- In a patrol robot's housing an upright sheet-metal tray carries the computers. Its foot is bolted down; its top, 426 mm higher, would shake. This part ties the top to the mast beside it.
- Datum: the mast's axis, x across, y toward the tray.
- Mast: fixed tube, 142 mm ± 0.1 outside. It may not be drilled here, and the part must go on from above.
- Tray: level top flange from y = 84 to 112, 250 mm wide, with M3 threads at (±70, 93).
- A 2.5 mm switch lead runs down the tube at (74.5, 0).
- Load: tray and units weigh about 2.2 kg. At 2 g in a van, the top takes about 25 N in any level direction.
- Make 120 a year.

A plate with a hole for the mast does the job without a hole in the tube. The hole is 142.4 mm, so the plate drops over the largest tube with 0.3 mm to spare and still stops the tray from swaying.

I laser cut it from 4.76 mm 6061-T6. It measures 176 × 200 mm and is shifted 10 mm toward the tray, so that it covers the flange and its two screws. The screw holes are 3.9 mm for M3, which lets the plate settle round the mast before it is tightened.

A notch of 8 mm radius at the side of the hole lets the switch lead pass. The plate is narrowest there, 9 mm, which is ample for 25 N. The notch's corners are rounded by 3 mm, and powder coating covers the cut edges beside the lead. The rest of the hole's edge must be masked for the coating: at up to 0.1 mm a side, powder would take 0.2 mm of the 0.3 mm to spare, and the laser's own error could take the rest.

The part in CadQuery (millimetres):

```python
"""Mast brace."""

import cadquery as cq

CLEAR = {3: 3.4, 4: 4.5, 5: 5.5, 6: 6.6, 8: 9.0}  # ISO 273, medium
BRACE_SCREWS = [(-70, 93), (70, 93)]
BRACE, BRACE_T = (176, 200, 10), 4.76  # width, length, offset toward the tray
OUTER_D = 142

plate = (
    cq.Workplane("XY")
    .center(0, BRACE[2])
    .rect(*BRACE[:2])
    .extrude(BRACE_T)
    .edges("|Z")
    .fillet(10)
)
plate = plate.cut(cq.Workplane("XY").circle(OUTER_D / 2 + 0.2).extrude(BRACE_T))
# way of the switch lead
plate = plate.cut(cq.Workplane("XY").center(OUTER_D / 2, 0).circle(8).extrude(BRACE_T))
plate = (
    plate.edges("|Z")
    .edges(cq.selectors.BoxSelector((OUTER_D / 2 - 1, -9, 0), (OUTER_D / 2 + 1, 9, BRACE_T)))
    .fillet(3)
)
plate = plate.cut(
    cq.Workplane("XY").pushPoints(BRACE_SCREWS).circle(CLEAR[3] / 2 + 0.25).extrude(BRACE_T)
)

result = plate
```
